Upper body of a pool-cleaning robot, in sun and chlorinated water. Datum: robot centre, floor; x across, y travel, z up, mm.

1. Stands on the chassis at z 100; eight 4.2 mm screws, x ±35 and ±105, y ±132.5.
2. Takes the handle's 18 mm pins at z 213, |x| 150 to 166, on either 9° diagonal; 200 N upward, possibly on one pin. Sprung catches slide vertically; their buttons come up at |x| 150 to 160.5, |y| under 17.
3. Surrounds a 65 mm impeller, z 213 to 234.
4. Carries an outlet cover, x -67 to 58, |y| under 45, on one 4.2 mm screw at x 56, and a 19 mm cable neck at x -67. The neck belongs to a rubber boot, whose flange, 30 × 33 and 6 thick, is held down at z 253.3 by the deck and by a clasp on two 4.2 mm screws at x -59, y ±32. The cable's angled plug, 25.5 × 21 seen from above, passes down through the deck here.
5. Leaves two filter bays at y ±88 open upward, for filters 270 × 64 whose caps measure 288 × 72 over clips and pads; the pads prop the bay's outer wall against suction.
6. Hinges two lids on 6 mm pins, with 5 mm tips toward the robot's middle: y ±148, z 92, lugs 6 wide at x ±112.75.
7. Clears 64.5 mm gears (|x| 163 to 171, z 147), 54 mm rollers (y ±68, z 127), side covers from |x| 167.5 and, inside, the motor box's rim (|x| to 142.4, |y| to 50.4), whose screw heads reach z 196.4.
8. 40,000 a year.

Sun and a large, complicated shape point to ASA, injection moulded in one piece. The mould opens upward; slides form the handle brackets, wheel arches and hinge holes.

The shell is 2.5 mm. The handle decides the brackets: their outer wall is 9 mm deep at the slot, so 200 N on one pin bears at 200 / (18 × 9) = 1.2 MPa. Ribbed pockets core that wall out above and beside the slot. The slot is long enough for the pin to lie at either end, which gives both diagonals.

From the brackets the pull runs through the arch into the walls outside the filter bays, 4.1 mm thick at the foot. Their ends join the flanks with 1.5 mm radii. Shared evenly, each screw takes 25 N. On one pin, 161 mm out and 25 mm off the middle, the pull also tips the deck. With the sums of the screws' x² and y², 49,000 and 140,450 mm², the nearest screw of a stiff deck then takes 25 + 200 × 161 × 105 / 49,000 + 200 × 25 × 132.5 / 140,450 = 99 N, which a 4.2 mm screw 13 mm deep in plastic holds easily.

A 2.5 mm shelf under the outlet cover carries the pump's duct, which clears the impeller by just over 1 mm a side. Narrow ledges under the lids' rims overlap them, so that the pump draws little water in there.

The model, in CadQuery:

```python
"""Deck."""

import math
import cadquery as cq

WALL = 2.5
THICK_WALL = 3
DRAFT, LEAST_DRAFT = 0.6, 0.5
SLOPE, LEAST_SLOPE = (math.tan(math.radians(angle)) for angle in (DRAFT, LEAST_DRAFT))
SHUT_OFF = 3  # the lean of edges and steps along which a mould's halves shut on each other
SHUT_SLOPE = math.tan(math.radians(SHUT_OFF))
CORNER_R = WALL / 2
THICK_CORNER_R = THICK_WALL / 2
PLAY = 0.25  # a side, in running fits; on the diameter in the hinge's bores
SEAM = 0.4
LAP, LAP_GAP = 4, 0.1  # where pieces close on each other to keep the pump from drawing water past the filters
PILOT, SCREW_CLEAR, SCREW_BOSS, SCREW_WELL = 3.45, 4.6, 9, 9  # for ST4.2 screws
SIDES = (1, -1)
PULLEY_Z = 147
ROLLER_Y = 68
ROLLER_Z = 127
PIVOT_Z = 213
HANDLE_SKEW = 9
HINGE_Y = 148
HINGE_Z = 92
END_Y = 124
RIM_Z = 100
CROWN_Z = 182
END_BOSS_Y = 132.5
DECK_SCREW_XS = (-105, -35, 35, 105)
GUARD_SCREW_XS = (-70, 70)
SKIN = ((0, 167, 143, 265, 275, 9), (23, 167, 143, 265, 275, 9), (46, 167, 143, 264, 274, 9), (73, 167, 141, 260, 271, 9),
        (100, 167, 138, 248, 262, 8), (126, 167, 136, 227, 243, 6), (150, 164, 136, 200, 218, 3), (172, 156, 137, 171, 191, 1),
        (190, 147, 137, 144, 165, 0.3), (208, 138, 134, 114, 136, 0.3))
SKIN_FOOT, CREASE_R, SCOOP_X, SCOOP_RAMP = 70, 9, 40, 12
DECK_Y, SKIRT_Z, SKIRT_Y, SILL_X = 45, 84, 139, 152.5
BAY_WALL_YS = (END_Y - 0.8, END_Y + 3.3)  # the faces of a filter bay's outer wall at its foot
LID_EDGE = ((139.6, 116), (96, 173, 28), (DECK_Y + 1, 177, 8), (DECK_Y - 0.3, 300))
CELL_PITCH = (20.5, 21)
HINGE_LUG = 12
HINGE_PIN = 6
HINGE_TIP = 5
LUG_W = 6
FORK_W = 6
FORK_BORES = (HINGE_TIP + PLAY, HINGE_PIN + PLAY)
LUG_X = 5.5 * CELL_PITCH[0]
HINGE_X = LUG_X - LUG_W / 2 - PLAY
FORK_XS = (HINGE_X - FORK_W, HINGE_X + LUG_W + 2 * PLAY)
OUTLET_X = (-67, 58)
OUTLET_SCREW_X = 56
OUTLET_END_Z = 266
OUTLET_EAR = 23
SHELF_Z, DUCT_D, DUCT_Z = 244, 67, 213
CABLE_X = -67
RELIEF_NECK = 19
ANCHOR_D = 30
CLASP_Z = 253.3
CLASP_SCREW = (-59, 32)
PLUG_WINDOW = (-39.5, 16.5)
RELIEF_Z = 274
BRACKET_X, BRACKET_Z, PIVOT_D = 166, 246, 18
CATCH_X0 = 143
BUTTON_X0 = 150
CATCH_X1 = 160.5
CATCH_Y = 17
RECESS_Z = BRACKET_Z - 15
HOOD_PULLEY_D = 80
BOX_Z1 = 189
BOX_TOP = BOX_Z1 + 4
DECK_TOP = SKIN[0][4]


def level(z):
    """Sketch plane for (x, y)."""
    return cq.Plane.XY(origin=(0, 0, z))


def across(x):
    """Sketch plane for (y, z)."""
    return cq.Plane.YZ(origin=(x, 0, 0))


def along(y):
    """Sketch plane for (x, z); its depth runs toward -y."""
    return cq.Plane.XZ(origin=(0, y, 0))


def outline(*corners):
    """A wire through corners (a, b), or (a, b, radius) where they are rounded."""
    points, turns, edges = [cq.Vector(*c[:2]) for c in corners], [], []
    for k, (corner, p) in enumerate(zip(corners, points)):
        back, on = (points[k - 1] - p).normalized(), (points[(k + 1) % len(points)] - p).normalized()
        r, half = corner[2] if len(corner) > 2 else 0, back.getAngle(on) / 2
        turns.append((p + back * (r / math.tan(half)), p + (back + on).normalized() * (r / math.sin(half) - r), p + on * (r / math.tan(half))) if r else (p,))
    for turn, following in zip(turns, turns[1:] + turns[:1]):
        if len(turn) == 3:
            edges.append(cq.Edge.makeThreePointArc(*turn))
        if (turn[-1] - following[0]).Length > 1e-6:
            edges.append(cq.Edge.makeLine(turn[-1], following[0]))
    return cq.Wire.assembleEdges(edges)


def whole(*half):
    """The corners of an outline that is symmetric about a = 0, from those of its right half."""
    return (*half, *((-c[0], *c[1:]) for c in reversed(half) if c[0]))


def inset(corners, by):
    """The corners of an anticlockwise outline, moved inward."""
    points, moved = [cq.Vector(*c[:2]) for c in corners], []
    for k, (corner, p) in enumerate(zip(corners, points)):
        a, b = (p - points[k - 1]).normalized(), (points[(k + 1) % len(points)] - p).normalized()
        q = p + cq.Vector(-a.y - b.y, a.x + b.x) * (by / (1 + a.dot(b)))
        rounded = len(corner) > 2 and corner[2]
        moved.append((q.x, q.y, corner[2] - math.copysign(1, a.cross(b).z) * by) if rounded else (q.x, q.y))
    return moved


def rect(a0, a1, b0, b1):
    """The corners of a rectangle."""
    return (a0, b0), (a1, b0), (a1, b1), (a0, b1)


def prism(plane, corners, depth, taper=DRAFT):
    """The outline extruded from the plane, its walls leaning inward by the taper."""
    foot = outline(*corners)
    if taper:
        far = outline(*inset(corners, abs(depth) * math.tan(math.radians(taper))))
        solid = cq.Solid.makeLoft([foot, far.moved(cq.Location((0, 0, depth)))], True)
    else:
        solid = cq.Solid.extrudeLinear(foot, [], cq.Vector(0, 0, depth))
    return cq.Workplane(obj=solid.moved(cq.Location(plane)))


def rod(plane, d, depth, at=(0, 0), taper=DRAFT):
    """A round prism."""
    foot, way, height = plane.toWorldCoords(at), plane.zDir * math.copysign(1, depth), abs(depth)
    if taper:
        solid = cq.Solid.makeCone(d / 2, d / 2 - height * math.tan(math.radians(taper)), height, foot, way)
    else:
        solid = cq.Solid.makeCylinder(d / 2, height, foot, way)
    return cq.Workplane(obj=solid)


def mirrored(bodies, plane):
    """With their mirror images."""
    return [*bodies, *(body.mirror(plane) for body in bodies)]


def turned(bodies):
    """With their images half a turn about z."""
    return [*bodies, *(body.rotate((0, 0, 0), (0, 0, 1), 180) for body in bodies)]


def stack(bodies):
    """The bodies on one workplane, to be joined or cut in one step."""
    return cq.Workplane().newObject([solid for body in bodies for solid in body.solids().vals()])


def inside_edges(body, x=(0, 300), y=(0, 300), z=(0, 300)):
    """The edges at which two faces meet in a sharp inside corner, and whose middles lie within the ranges, on either side and at either end."""
    found, shape, solids = [], body.val(), body.solids().vals()
    for edge in body.edges().vals():
        if edge.Length() < 0.01:
            continue
        middle = edge.positionAt(0.5)
        if not all(low <= abs(v) <= high for v, (low, high) in zip(middle.toTuple(), (x, y, z))):
            continue
        faces = edge.ancestors(shape, "Face").Faces()
        if len(faces) != 2:
            continue
        a, b = (face.normalAt(middle) for face in faces)
        # beside an inside corner there is material, beside an outside corner there is none
        if a.cross(b).Length > 0.5 and any(solid.isInside(middle + (a - b) * 0.05) for solid in solids):
            found.append(edge)
    return found


def near(v, by=0.5):
    return v - by, v + by


def blend(*sections):
    """A ruled solid through (plane, corners) sections."""
    wires = [outline(*corners).moved(cq.Location(plane)) for plane, corners in sections]
    return cq.Workplane(obj=cq.Solid.makeLoft(wires, True))


def skin_section(y, foot, crease_x, crease_z, top, scoop):
    """Two flanks, two rounded creases and a crowned top."""
    at = lambda x, z: cq.Vector(x, y, z)
    rise, corner = crease_z - SKIN_FOOT, at(crease_x, crease_z)
    flank = [at(foot - 0.02 * rise * k / 3, SKIN_FOOT + rise * k / 3) for k in range(3)]
    flank.append(corner + (flank[2] - corner).normalized() * CREASE_R)
    crown = lambda x: top - (top - crease_z) * (x / crease_x) ** 2
    lean = lambda a, b: at((a + b) / 2, top - (top - crease_z) * a * b / crease_x ** 2)
    shoulder, brink, sunk = crease_x - CREASE_R, SCOOP_X + SCOOP_RAMP, cq.Vector(0, 0, scoop)
    curves = [flank, [flank[3], corner, at(shoulder, crown(shoulder))]]
    if scoop:
        high, low = at(brink, crown(brink)), at(SCOOP_X, crown(SCOOP_X)) - sunk
        curves += [[curves[1][2], lean(shoulder, brink), high], [high, lean(brink, brink - 8), lean(SCOOP_X, SCOOP_X + 8) - sunk, low]]
        middle = [low, lean(SCOOP_X, -SCOOP_X) - sunk]
    else:
        middle = [curves[1][2], lean(shoulder, -shoulder)]
    flip = lambda p: at(-p.x, p.z)
    curves += [[*middle, flip(middle[0])], *([flip(p) for p in c[::-1]] for c in curves[::-1])]
    return cq.Wire.assembleEdges([*(cq.Edge.makeBezier(c) for c in curves), cq.Edge.makeLine(flip(flank[0]), flank[0])])


def skin_rows(wall, lid):
    rows = []
    for k, (y, foot, crease_x, crease_z, top, scoop) in enumerate(SKIN):
        before, after = SKIN[max(k - 1, 0)], SKIN[min(k + 1, len(SKIN) - 1)]
        deep = lambda i: wall * math.hypot(1, (after[i] - before[i]) / (after[0] - before[0]))
        rows.append((y, foot - deep(1), crease_x - 1.15 * deep(1), crease_z - 0.9 * deep(3), top - deep(4), scoop * lid))
    return rows


def skin(wall=0.0):
    """The body's outer shape, less a wall, from end to end."""
    rows = skin_rows(wall, False)
    rows = [(-row[0], *row[1:]) for row in rows[:0:-1]] + rows
    return cq.Workplane(obj=cq.Solid.makeLoft([skin_section(*row) for row in rows]))


def through(*corners):
    """All that lies within an outline in (y, z), from side to side."""
    return prism(across(-250), corners, 500, 0)


def lid_outline(by):
    """The corners of a lid's outline in (y, z), moved inward."""
    return inset([(LID_EDGE[0][0], 60), *LID_EDGE, (0, 300), (0, 60)], by)


def deck_rim():
    """A flank's rim, a seam away from the lid; under the hinge's axis it leans in."""
    rim = lid_outline(SEAM)[1:5]
    return [(SKIRT_Y + 0.45 - (HINGE_Z - SKIRT_Z) * SHUT_SLOPE, SKIRT_Z), (SKIRT_Y + 0.45, HINGE_Z), *rim]


def deck_side():
    """All that lies under the deck's rim."""
    return through(*whole(*deck_rim()))


def between_ties():
    """All that lies between the leaning ends of a sill."""
    return prism(level(SKIRT_Z - 1), rect(-SILL_X, SILL_X, -250, 250), 240, -SHUT_OFF)


def shelf_room():
    """The room of the outlet cover, with an ear round its screw; under the cover, the outer edges of its end walls lean in."""
    rise, (x0, x1), top, gap = OUTLET_END_Z + 0.5 - SHELF_Z, OUTLET_X, level(SHELF_Z + 35), 35 * SLOPE
    room = (
        prism(top, rect(x0 - gap, x1 + gap, -60, 60), -35)
        .union(rod(top, OUTLET_EAR + 2 * gap, -35, (OUTLET_SCREW_X, 0)))
        .faces("<Z").edges().fillet(CORNER_R)
    )
    band = prism(level(SHELF_Z), rect(-100, 100, DECK_Y - 5.5, 80), 35, 1)
    gussets = []
    for side, x in ((-1, x0), (1, x1)):
        wedge = ((x - side * rise * (SHUT_SLOPE - SLOPE), SHELF_Z), (x + side * 2, SHELF_Z), (x + side * (rise * SLOPE + SHUT_SLOPE), SHELF_Z + rise + 1))
        gussets.append(prism(along(70), wedge, 40, 0).intersect(band))
    return room.cut(stack(mirrored(gussets, "XZ")))


def wheel_arches():
    arches = rod(across(200), 71 + 2 * 50 * SLOPE, -50, (0, PULLEY_Z))
    arches = arches.union(prism(across(150), rect(-ROLLER_Y, ROLLER_Y, 70, PULLEY_Z), 50, -DRAFT))
    r = 29.5
    for y in (s * ROLLER_Y for s in SIDES):
        roller = ((y - r, 70), (y + r, 70), (y + r, ROLLER_Z + r, r), (y - r, ROLLER_Z + r, r))
        arches = arches.union(prism(across(150), roller, 50, -DRAFT))
    return arches


def bracket_pockets():
    """The slot, at either end of which the handle's pin aims at the robot's centre; ribbed pockets; a recess for the catch's button; a step round the pulley."""
    face = across(BRACKET_X)
    reach = lambda x: x * math.tan(math.radians(HANDLE_SKEW)) + PIVOT_D / 2 + 0.4
    ends = [(x, reach(x), PIVOT_D / 2 + PLAY + (x - 155) * SLOPE) for x in (155, BRACKET_X + 1)]
    slot = blend(*((across(x), whole((y, PIVOT_Z - h, h), (y, PIVOT_Z + h, h))) for x, y, h in ends))
    ribbed = [prism(face, rect(y, y + 4, PIVOT_Z + 12, BRACKET_Z - drop), -6.5) for y, drop in ((20, 3), (25.4, 3), (30.8, 3), (36.2, 5))]
    ribbed.append(prism(face, rect(33, 40.3, PIVOT_Z - 10.2, PIVOT_Z + 10.4), -6.5).cut(rod(face, PIVOT_D + 4.2, -6.5, (26.3, PIVOT_Z), -DRAFT)))
    ribbed.append(prism(face, rect(17.8, 22.2, 190, 194), -1.5))
    recess = blend(*((across(x), whole((y, z), (y, BRACKET_Z + 1))) for x, y, z in ((BRACKET_X - 6, CATCH_Y - 0.1, RECESS_Z + 0.3), (BRACKET_X + 1, CATCH_Y, RECESS_Z - 1.6))))
    hood_seat = rod(face, HOOD_PULLEY_D - 2, -0.8, (0, PULLEY_Z))
    return [slot, recess, hood_seat, *mirrored(ribbed, "XZ")]


def plug_window():
    """Lets the cable's plug through the shelf, and the boot's flange in under the half socket."""
    (x1, y), x0 = PLUG_WINDOW, CABLE_X - ANCHOR_D
    return prism(level(SHELF_Z - WALL - 1), ((x0, -y), (x1, -y, 3), (x1, y, 3), (x0, y)), CLASP_Z + WALL + 1 - SHELF_Z)


def half_socket():
    """The deck's half of the sleeve round the boot's neck."""
    sleeve = rod(level(CLASP_Z), RELIEF_NECK + 6.4, RELIEF_Z - CLASP_Z, (CABLE_X, 0))
    return sleeve.intersect(prism(level(CLASP_Z), rect(CABLE_X - 40, CABLE_X, -30, 30), 30, LEAST_DRAFT))


def neck_room():
    return rod(level(RELIEF_Z), RELIEF_NECK + 0.4, CLASP_Z - RELIEF_Z, (CABLE_X, 0), LEAST_DRAFT)


def rim_band(inward, outward):
    """All that lies between two outlines beside a lid's rim, as far as the filter bay's wall."""
    band = through(*lid_outline(-outward)).cut(through(*lid_outline(inward)))
    return band.intersect(through(*rect(20, END_Y, 110, 285)))


def lid_ledge():
    """Laps under a lid's rim on both sides of the outlet cover"""
    lap = rim_band(LAP - 0.2, LAP).intersect(skin(WALL + LAP_GAP))
    root = rim_band(LAP - 0.2, -SEAM).intersect(skin(WALL / 2))
    return lap.union(root).cut(skin(WALL + 2.1)).cut(shelf_room())


def bay_tie():
    """Joins the end of a filter bay's wall to the flank, with a radius on both sides: the handle's pull passes here"""
    tie = prism(level(RIM_Z), rect(SILL_X, 170, END_Y - 4, END_Y + 7), 46, 0).cut(between_ties())
    inner = skin(WALL - 0.1)
    for face, away in zip(BAY_WALL_YS, (-10, 10)):
        room = prism(level(RIM_Z - 1), rect(SILL_X - 5, 175, *sorted((face, face + away))), 48, LEAST_DRAFT).intersect(inner)
        corner = room.edges().filter(lambda e: e.Length() > 40 and e.Center().x > SILL_X and abs(e.Center().y - face) < 1)
        tie = tie.cut(corner.fillet(THICK_CORNER_R))
    under_rim = tie.intersect(skin(WALL / 2)).intersect(deck_side())
    return under_rim.union(tie.intersect(skin(WALL + LAP_GAP)).intersect(rim_band(LAP - 0.2, LAP)))


def hinge_lug(plane, x0, x1, y, z, web, bore):
    """A ring on a web, its sides drafted both ways from the plane through its axis."""
    lug = (
        rod(across(x0), HINGE_LUG, x1 - x0, (y, z), 0)
        .union(prism(across(x0), web, x1 - x0, 0))
        .cut(rod(across(x0), bore, x1 - x0, (y, z), 0))
    )
    up, down = (prism(plane, rect(x0, x1, y - 30, y + 30), depth, 1) for depth in (15, -15))
    return lug.intersect(up.union(down))


def make_deck():
    edge, block_z, shelf, sill_top = DECK_Y - 2, PIVOT_Z - PIVOT_D / 2 - 2.8, SHELF_Z - WALL, RIM_Z + THICK_WALL

    # The arch, with a bracket for the handle on each side
    bracket = prism(across(135), whole((edge + 0.9, 150), (edge, BRACKET_Z, 7)), BRACKET_X - 135)
    deck = skin().intersect(deck_side()).union(stack(mirrored([bracket], "YZ"))).cut(skin(WALL))
    y = edge - 2.2
    lower = prism(level(140), ((130, -y), (BRACKET_X - 2.6, -y, 2), (BRACKET_X - 2.6, y, 2), (130, y)), block_z - 140)
    y = edge - 3.2
    upper = prism(level(190), ((130, -y), (157, -y, 4), (157, y, 4), (130, y)), BRACKET_Z - 193).faces(">Z").edges().fillet(CORNER_R)
    deck = deck.cut(stack(mirrored([lower, upper, wheel_arches()], "YZ")))

    # Webs, the shelf under the outlet cover, and baffles that guide the catches and shut the handle's slots off from the pump
    web = prism(level(shelf), rect(-138, 138, edge - 3.2, edge - 1.4), 35, -LEAST_DRAFT)
    webs = (
        prism(level(shelf), rect(OUTLET_X[0] - WALL, OUTLET_X[1] + WALL, 2.3 - edge, edge - 2.3), 35, -LEAST_DRAFT)
        .union(rod(level(shelf + 35), OUTLET_EAR + 2 * WALL + 2 * 35 * LEAST_SLOPE, -35, (OUTLET_SCREW_X, 0), LEAST_DRAFT))
        .union(stack(mirrored([web], "XZ")))
    )
    x, y = CATCH_X0 - 0.8, edge - 2.2
    baffle = (
        prism(level(CROWN_Z - 10), rect(CATCH_X0 - 2, 170, 0.9 - edge, edge - 0.9), 100, -LEAST_DRAFT)
        .cut(prism(level(CROWN_Z - 10), ((x, -y, CORNER_R), (175, -y), (175, y), (x, y, CORNER_R)), 100, LEAST_DRAFT))
        .cut(prism(level(BOX_TOP + 4.5), rect(120, CATCH_X0 + 0.4, -60, 60), -30, -DRAFT))
    )
    lining = skin(WALL / 2)
    deck = deck.union(stack([webs.intersect(lining), *mirrored([baffle.intersect(lining)], "YZ")]))
    deck = deck.newObject(inside_edges(deck, x=(0, CATCH_X0 - 1), y=(0, edge - 3), z=(shelf, DECK_TOP))).fillet(CORNER_R)
    window = prism(level(block_z - 1), rect(BUTTON_X0 - 0.7, CATCH_X1 + 0.7, -CATCH_Y - 0.7, CATCH_Y + 0.7), BRACKET_Z + 1.2 - block_z, LEAST_DRAFT)
    deck = deck.cut(stack([*mirrored([*bracket_pockets(), window], "YZ"), shelf_room()]))
    deck = deck.union(stack(mirrored([lid_ledge()], "XZ")))
    deck = deck.newObject(inside_edges(deck, x=(0, BUTTON_X0), y=near(edge - 1.1, 0.3), z=(CROWN_Z, DECK_TOP))).fillet(1)

    # The pump's duct, bosses for the screws of cover and clasp, half of the cable's socket
    duct = rod(level(shelf), DUCT_D + 2 * WALL + 0.6, DUCT_Z - shelf)
    cover_boss = rod(level(shelf), SCREW_BOSS, -13.5, (OUTLET_SCREW_X, 0))
    clasp_boss = rod(level(shelf), SCREW_BOSS, CLASP_Z - shelf, CLASP_SCREW)
    deck = deck.union(stack([duct, cover_boss, *mirrored([clasp_boss], "XZ"), half_socket()]))
    deck = deck.newObject(inside_edges(deck, x=(0, OUTLET_SCREW_X + SCREW_BOSS), y=(0, edge - 4), z=near(shelf))).fillet(CORNER_R)
    duct_bore = rod(level(DUCT_Z), DUCT_D + 0.7, SHELF_Z - DUCT_Z)
    cover_pilot = rod(level(SHELF_Z), PILOT, -14, (OUTLET_SCREW_X, 0), LEAST_DRAFT)
    clasp_pilot = rod(level(CLASP_Z), PILOT, shelf - CLASP_Z, CLASP_SCREW, LEAST_DRAFT)
    deck = deck.cut(stack([duct_bore, cover_pilot, *mirrored([clasp_pilot], "XZ"), neck_room(), plug_window()]))

    # At each end a sill on the chassis, the filter bay's outer wall tied to the flanks, screw wells and hinge forks
    sill = lambda r: through((END_Y, RIM_Z), (SKIRT_Y - 2.2, RIM_Z, r), (SKIRT_Y - 2, SKIRT_Z), (SKIRT_Y - 0.1, SKIRT_Z), (SKIRT_Y, HINGE_Z), (SKIRT_Y - 0.15, sill_top), (END_Y, sill_top))
    over_bosses = [prism(level(RIM_Z), rect(x - 3.5, x + 3.5, END_BOSS_Y - 10, END_BOSS_Y + 10), -2, -10) for x in DECK_SCREW_XS + GUARD_SCREW_XS]
    cove = through((END_Y + 2, sill_top - 1), (END_Y + 5, sill_top - 1), (END_Y + 5, sill_top), (END_Y + 3.2, sill_top, THICK_CORNER_R), (END_Y + 3.2, sill_top + 2), (END_Y + 2, sill_top + 2))
    end = sill(CORNER_R).cut(stack(over_bosses)).union(sill(0)).union(cove).intersect(between_ties())
    under_lid = next(row for row in skin_rows(WALL + 2 * LAP_GAP, True) if row[0] > END_Y)
    lid_room = cq.Solid.extrudeLinear(skin_section(END_Y - 1, *under_lid[1:]), [], cq.Vector(0, 6, 0))
    bay_wall = prism(level(RIM_Z), rect(-170, 170, *BAY_WALL_YS), 140, LEAST_DRAFT).intersect(cq.Workplane(obj=lid_room))
    gusset = ((SKIRT_Y - 1, HINGE_Z - 1), (HINGE_Y - 3, HINGE_Z - 1), (HINGE_Y - 3, HINGE_Z + 2), (SKIRT_Y - 1, RIM_Z + 1.5))
    fork = [hinge_lug(level(HINGE_Z), x, x + FORK_W, HINGE_Y, HINGE_Z, gusset, bore) for x, bore in zip(FORK_XS, FORK_BORES)]
    wells = [rod(level(sill_top), 12.4, 6, (x, END_BOSS_Y)) for x in DECK_SCREW_XS]
    deck = deck.union(stack(turned([end, bay_wall, *wells, *mirrored([bay_tie(), *fork], "YZ")])))
    deck = deck.cut(stack(turned([rod(level(sill_top), SCREW_WELL, 6, (x, END_BOSS_Y), -DRAFT) for x in DECK_SCREW_XS])))
    return deck.cut(stack(turned([rod(level(RIM_Z), SCREW_CLEAR, THICK_WALL, (x, END_BOSS_Y), 0) for x in DECK_SCREW_XS])))


result = make_deck()
```
